20,000 of these wheels a year go into a servo's gearbox, where each is driven by an eight-tooth pinion (module 0.3, 20 degrees, profile shift +0.55, 3.24 mm over its tips) on a centre 5.85 mm away. The ratio must be 31:8. The wheel carries and turns a brass pinion whose stub measures 2.64 mm over eight lands. Another wheel overlaps it 0.8 mm below its underside and a third one 1.9 mm above that underside; axial play can bring either up to 0.25 mm nearer. At stall it passes 56 N mm, friction aside, and full speed is about 490 rpm. It is greased once, at assembly.

At the pitch radius of 4.65 mm, 56 N mm is 12 N on the teeth. With a face of 1.3 mm that is 9 N per millimetre, which calls for a strong metal but not for steel. 7075 aluminium is light and quick to turn and hob.

The 1.3 face leaves 0.6 mm to the wheel above, so the two stay apart with the axial play taken up.

The 31 teeth are shifted by -0.55 to match the pinion, so the centre distance stays standard. They are thinned by 0.02 for backlash.

The centre is reamed to 2.6, which is 0.04 tight on the stub. A press fit needs no key or glue in a disc this thin. A 0.05 countersink starts the stub straight.

CAD program (CadQuery, mm):

```python
"""Third wheel."""

import math
import cadquery as cq

MODULE, BACKLASH = 0.3, 0.02  # all wheels and pinions of the gearbox have this module, so that one hob cuts them
WHEEL = dict(module=MODULE, teeth=31, shift=-0.55, tip=9.58, backlash=BACKLASH)
STUB_SEAT = 2.6
FACE = 1.3


def polar(r, angle):
    return r * math.cos(angle), r * math.sin(angle)


def root_d(module, teeth, shift):
    return module * (teeth - 2.5 + 2 * shift)


def toothed(module, teeth, shift, tip, backlash, angle=20):
    """Outline of an involute gear with a tooth on +x."""
    pressure = math.radians(angle)
    base = module * teeth / 2 * math.cos(pressure)
    root, tip, pitch = root_d(module, teeth, shift) / 2, tip / 2, 2 * math.pi / teeth
    foot = max(base, root)
    flank = [foot + (tip - foot) * share for share in (0, 0.1, 0.3, 0.6, 1)]

    def half(r):
        roll = math.acos(base / r)
        thick = math.pi / 2 + 2 * shift * math.tan(pressure) - backlash / module
        return thick / teeth + math.tan(pressure) - pressure - math.tan(roll) + roll

    outline = cq.Workplane("XY").moveTo(*polar(root, -half(foot)))
    for k in range(teeth):
        middle = k * pitch
        rise = [polar(r, middle - half(r)) for r in flank]
        fall = [polar(r, middle + half(r)) for r in flank]
        if foot > root:
            outline = outline.lineTo(*rise[0])
        outline = (
            outline.threePointArc(rise[1], rise[2])
            .threePointArc(rise[3], rise[4])
            .threePointArc(polar(tip, middle), fall[4])
            .threePointArc(fall[3], fall[2])
            .threePointArc(fall[1], fall[0])
        )
        if foot > root:
            outline = outline.lineTo(*polar(root, middle + half(foot)))
        outline = outline.threePointArc(
            polar(root, middle + pitch / 2), polar(root, middle + pitch - half(foot))
        )
    return outline.close()


result = (
    toothed(**WHEEL)
    .extrude(FACE)
    .faces(">Z")
    .workplane(origin=(0, 0, FACE))
    .cskHole(STUB_SEAT, STUB_SEAT + 0.1, 82)
)
```
